This skirt wraps the low rear of a driverless forklift, closes the gap above its base plate and forms the driver's entry step; 40 are needed a year. Measured from the floor, the centre plane and the base plate's rear edge, the plate's top is at 100 mm, it is 1,060 mm wide with 115 mm corners, the body panels stand 10 mm inside its edge, side skirts 316 mm high end 386 mm ahead, and a door 349 mm up covers the left rear from 124 mm ahead. The entry lies between 40 mm left and 400 mm right, over a mat at 240 mm that must keep heels in. The right side carries a charging plate on four M6 screws, 144 x 44 mm apart, centred 257 mm ahead and 218 mm up, with leads at 180 mm; the rear carries a visor on M6 screws 45 and 95 mm left, 198 mm up, and passes scanner leads 170 mm left, 185 mm up.

One strip of 10 mm S235 fills the step between panels and base plate edge. It is cut flat and rolled at both corners to a 105 mm inside radius, so it lies against the panels and flush with the plate. At 40 a year this needs no press tool.

Its top starts at 316 mm, level with the side skirts, and sweeps up to 345 mm, which leaves 4 mm under the door. A 2 mm seam separates it from the side skirts.

At the entry the edge dips to 278 mm, 38 mm above the mat: low enough to step over, high enough to stop a heel. The 10 mm wall takes the M6 threads directly. A 40 mm hole passes the charging leads and a 90 x 95 mm window the scanner leads. A second such window, a 130 x 70 mm one and a notch in the lower edge complete the rear.

The part in CadQuery (millimetres):

```python
"""Skirt. The floor is z = 0 and the centre plane y = 0, with the left at -y; x runs to the rear, and the base plate's rear edge is at x = 1115."""

import cadquery as cq

BASE_Z = 100
BODY_REAR = 1105
BODY_Y = 520
CORNER_R = 105
SKIRT_T = 10
SKIRT_Y = BODY_Y + SKIRT_T
SKIRT_LOW, SKIRT_HIGH, STEP_Z, SKIRT_SEAM_X, SKIRT_SEAM = 316, 345, 278, 730, 2
PARTITION_Y = -40
UNDER_FLOOR_Z = 180
RIGHT_PANEL_END = 400
VISOR_Y = -70
VISOR_Z = 168
VISOR_SCREWS = [(-25, 30), (25, 30)]
CHARGER_X, CHARGER_Z, CHARGER_SCREWS = 858, 218, [(u, v) for u in (-72, 72) for v in (-22, 22)]


def shifted(origin, places):
    return [(origin[0] + u, origin[1] + v) for u, v in places]


front, top = SKIRT_SEAM_X + SKIRT_SEAM / 2, SKIRT_HIGH + 20
rear_plane = cq.Workplane("YZ", origin=(BODY_REAR, 0, 0))
side_plane = cq.Workplane("XZ", origin=(0, SKIRT_Y, 0))


def block(rear, half_width, radius):
    """A block from the seam to the rear, with its rear corners rounded."""
    return (
        cq.Workplane("XY", origin=(front, 0, BASE_Z))
        .box(rear - front, 2 * half_width, SKIRT_HIGH - BASE_Z, centered=(False, True, False))
        .edges("|Z and >X")
        .fillet(radius)
    )


def window(u0, u1, v0, v1, radius):
    """A cutter for a rounded window in the rear panel."""
    return (
        rear_plane.center((u0 + u1) / 2, (v0 + v1) / 2)
        .rect(u1 - u0, v1 - v0)
        .extrude(SKIRT_T)
        .edges("|X")
        .fillet(radius)
    )


skirt = block(BODY_REAR + SKIRT_T, SKIRT_Y, CORNER_R + SKIRT_T).cut(block(BODY_REAR, BODY_Y, CORNER_R))

upper_edge = (
    cq.Workplane("XZ")
    .polyline([(front - 20, SKIRT_LOW), (748, SKIRT_LOW), (932, SKIRT_HIGH), (932, top), (front - 20, top)])
    .close()
    .extrude(SKIRT_Y, both=True)
    .edges("|Y").edges("<Z").edges(">X")
    .fillet(200)
)
skirt = skirt.cut(upper_edge)

# entry step; its rim keeps the driver's heels inside
entry_step = (
    rear_plane
    .polyline([
        (PARTITION_Y, top), (PARTITION_Y, SKIRT_HIGH), (30, STEP_Z),
        (300, STEP_Z), (RIGHT_PANEL_END, SKIRT_HIGH), (RIGHT_PANEL_END, top),
    ])
    .close()
    .extrude(SKIRT_T)
    .edges("|X").edges("<Z")
    .fillet(40)
)
skirt = skirt.cut(entry_step)

for y in (-159, 20):
    skirt = skirt.cut(window(y - 45, y + 45, 150, 245, 25))
skirt = skirt.cut(window(-400, -270, 120, 190, 25))
skirt = skirt.cut(window(230, 350, BASE_Z - 20, BASE_Z + 22, 6))

charger_holes = side_plane.pushPoints(shifted((CHARGER_X, CHARGER_Z), CHARGER_SCREWS)).circle(3).extrude(SKIRT_T)
visor_holes = rear_plane.pushPoints(shifted((VISOR_Y, VISOR_Z), VISOR_SCREWS)).circle(3).extrude(SKIRT_T)
lead_hole = side_plane.pushPoints([(CHARGER_X, UNDER_FLOOR_Z)]).circle(20).extrude(SKIRT_T)  # charging leads

result = skirt.cut(charger_holes).cut(visor_holes).cut(lead_hole)
```
